A small motor swings like a pendulum under a level axle, and a pair of posts holds that axle up. Design the post; the pair means two a year.

Heights count from the top face of the base.

- The base is two steel plates lying on each other, 12.7 mm thick together, with a 13 mm hole through both. It can be reached from above and below.
- The axle is a ground rod, 8 mm in diameter, and crosses the post's centre line at 247 mm. It mustn't turn or slide in the post, but must come out for service.
- The axle has to be levelled on site, by up to 1.5 mm up or down.
- Each post carries 20 N downwards and 5 N sideways at the axle, and may give way by 0.2 mm at most.
- The post is in full view of an audience and won't be painted.

Stiffness decides the diameter. A 12.7 mm steel rod, free over 236 mm above its nut, bends by about 0.09 mm under 5 N: F L³ / (3 E I). That is under half of what is allowed. Bright 304 bar of this size needs little turning and no paint.

The foot is turned to 12 mm and threaded M12 for 42 mm. One plain nut above the plates and one lock nut below, 14.4 mm high, clamp the post, and the same two nuts set its height. The thread goes on 2.3 mm above the upper nut and 1.8 mm below the lower one, enough for the 1.5 mm of levelling.

The axle's hole is reamed to 8 mm, which leaves 2.35 mm of wall on each side. An M4 thread runs down from the post's top into that hole, so a set screw locks the axle and releases it again. Both holes are made in a jig after turning. The whole post is 290 mm long.

The model, in OpenSCAD:

```openscad
// Upright. z = 0 is the post's foot, 28.9 mm below the top face of the base; UPRIGHT_FOOT, UPRIGHT_TOP and AXLE_Z count from the floor.

$fn = 96;

CHAMFER = 0.5;
UPRIGHT_D = 12.7;
UPRIGHT_FOOT = 202;
UPRIGHT_TOP = 492;
UPRIGHT_TURNED = 46;
AXLE_D = 8;
AXLE_Z = 478;
UPRIGHT_L = UPRIGHT_TOP - UPRIGHT_FOOT;
TAPPED_D = 4;
TAPPED_DEPTH = UPRIGHT_TOP - AXLE_Z - 2;
eps = 0.01;

// Half section of a round piece about z, from (diameter, z) corners.
module turned(outline) {
    polygon([for (p = outline) [p[0] / 2, p[1]]]);
}

module upright() {
    difference() {
        rotate_extrude()
            turned([
                [0, 0],
                [10, 0],
                [12, 1],
                [12, UPRIGHT_TURNED],
                [UPRIGHT_D, UPRIGHT_TURNED + 1],
                [UPRIGHT_D, UPRIGHT_L - CHAMFER],
                [UPRIGHT_D - 2 * CHAMFER, UPRIGHT_L],
                [0, UPRIGHT_L]
            ]);

        // reamed
        translate([0, 0, AXLE_Z - UPRIGHT_FOOT])
            rotate([0, 90, 0])
                cylinder(d = AXLE_D, h = UPRIGHT_D + 2 * eps, center = true);

        // tapped
        translate([0, 0, UPRIGHT_L - TAPPED_DEPTH])
            cylinder(d = TAPPED_D, h = TAPPED_DEPTH + eps);
    }
}

upright();
```
